A 305 mm square filter cassette with a 15 mm rim is clamped down onto this piece through a foam gasket, 8 mm wide and flush with the cassette's outside. The piece closes off a cabinet 317.6 mm square inside, which is narrower at its rim and bottom flanges and is welded together from a front and a rear half; measured from the cabinet's bottom edge, its top face must lie at 286.6 mm, and stops in the side walls end at 271.6 mm. It takes 300 N downward, must be airtight round its edge, must not catch the cassette as it is lowered, and is needed 500 times a year.

The opening is 275 mm square, the same as the cassette's inside, so it takes nothing from the airflow and leaves an 18 mm flat land under the gasket. I fold the edges down 15 mm: the top is then flat, with no edge for the cassette to land on, and the folded edges rest on the stops.

The sheet is 1.5 mm DC01, laser cut, folded, spot welded to the walls and coated with them. Each side carries 75 N about 10 mm from the wall, so bending is 75 × 10 / (305 × 1.5² / 6) = 7 MPa, which is small. At 317.2 mm square it slips into the front half of the cabinet before the rear half closes round it, and sealant fills the 0.2 mm gap and the corner reliefs.

The part in FreeCAD (millimetres):

```python
"""Filter seat, drawn upside down: its top face lies on z = 0 and its edges fold towards +z."""

import FreeCAD as App
import Part
from FreeCAD import Vector

SKIN = 1.2
PLATE = 1.5
CORNER_GAP = 0.2  # a folded pan keeps this gap and a corner relief, which sealant closes
BODY = 320
WALL_FLANGE = 15
INSIDE = BODY - 2 * SKIN
PAN = INSIDE - 0.4  # with room for the scatter of the folds
FILTER = 305
FILTER_RIM = 15
FILTER_OPENING = FILTER - 2 * FILTER_RIM


def rounded_block(size, length, bottom, top, radius):
    """Block with its two lower edges along y rounded."""
    block = Part.makeBox(size, length, top - bottom, Vector(-size / 2, -length / 2, bottom))
    edges = [
        e
        for e in block.Edges
        if abs(e.CenterOfMass.z - bottom) < 1e-6 and abs(e.CenterOfMass.y) < 1e-6
    ]
    return block.makeFillet(radius, edges)


def folded(size, height, t):
    """Strip with a wall folded up at each end."""
    flat, wall = size - 4 * t, height - 2 * t
    strip = rounded_block(size, flat, 0, height, 2 * t).cut(
        rounded_block(size - 2 * t, flat, t, height, t)
    )
    width = flat + 2 * (t - CORNER_GAP)
    walls = [
        Part.makeBox(t, width, wall, Vector(x, -width / 2, height - wall))
        for x in (-size / 2, size / 2 - t)
    ]
    return strip.multiFuse(walls)


def pan(size, height, t):
    """Square pan with four walls folded up."""
    strip = folded(size, height, t)
    return strip.fuse(strip.rotated(Vector(0, 0, 0), Vector(0, 0, 1), 90))


opening = Part.makeBox(
    FILTER_OPENING,
    FILTER_OPENING,
    PLATE,
    Vector(-FILTER_OPENING / 2, -FILTER_OPENING / 2, 0),
)
opening = opening.makeFillet(
    10, [e for e in opening.Edges if abs(e.CenterOfMass.z - PLATE / 2) < 1e-6]
)

result = pan(PAN, WALL_FLANGE, PLATE).cut(opening).removeSplitter()
Part.show(result)
```
